A small motor lies across a toy car with its lower flat on a 2.5 mm floor, and its shaft end needs an upright support that fixes the shaft's place. The motor's front boss is 6.15 mm across and 1.6 mm long, with its axis 7.7 mm above the floor. Between the motor's face and the pinion there is 4.4 mm along the shaft. The gear mesh tolerates about 0.1 mm of movement here. A 2 × 4 mm screw with a 5 mm flange holds the support from below, and its driver must pass a 2 mm axle that runs under the floor, parallel to the shaft and 2.1 mm ahead of it. Make 30,000 a year; children assemble them.

The boss does the locating, so the board needs one close hole and a firm foot. I cut it by laser from 2.5 mm plywood, which fits the 4.4 mm gap and leaves 1.9 mm before the pinion. The hole is 6.3 mm, which lets the boss move 0.075 mm either way, inside what the mesh tolerates.

The board is 17 mm wide and 14 mm high with 3 mm corners, leaving at least 3 mm of wood round the sides and top of the hole. An 8 mm tab drops into the floor and stops 0.3 mm short of its underside, so the screw pulls the board down tight. The screw cuts its thread in a 1.3 mm slit that ends 2.1 mm above the floor, well below the hole.

Tab and slit sit 2 mm behind the shaft. That puts the screw 4.1 mm from the axle's centre, and a slim driver gets past.

CAD program (build123d, mm):

```python
"""Shaft board."""

from build123d import *

PLY = 2.5  # three-ply basswood modelling sheet
SLOT_PLAY = 0.3
SHORT_SCREW = 4
SLIT_W, TIP_ROOM = 1.3, 0.6
CAN_FLATS = 15.4
SHAFT_BOARD_W = 17
SHAFT_BOARD_H = 14
BOARD_R = 3
BOSS_HOLE = 6.3  # close on the bosses, which sets the pinion's height
BOARD_TAB, TAB_OFFSET = 8, 2  # set back, so that a driver passes behind the rear axle
width = SHAFT_BOARD_W
height = SHAFT_BOARD_H

with BuildPart() as board:
    with BuildSketch() as outline:
        Rectangle(width, height, align=(Align.CENTER, Align.MIN))
        fillet(outline.vertices().group_by(Axis.Y)[-1], BOARD_R)
        with Locations((0, CAN_FLATS / 2)):
            Circle(BOSS_HOLE / 2, mode=Mode.SUBTRACT)
        # tab with its screw slit
        with Locations((TAB_OFFSET, 0)):
            Rectangle(BOARD_TAB, PLY - SLOT_PLAY, align=(Align.CENTER, Align.MAX))
        with Locations((TAB_OFFSET, -PLY)):
            Rectangle(SLIT_W, 2 * (SHORT_SCREW + TIP_ROOM), mode=Mode.SUBTRACT)
    extrude(amount=PLY)

result = board.part
```
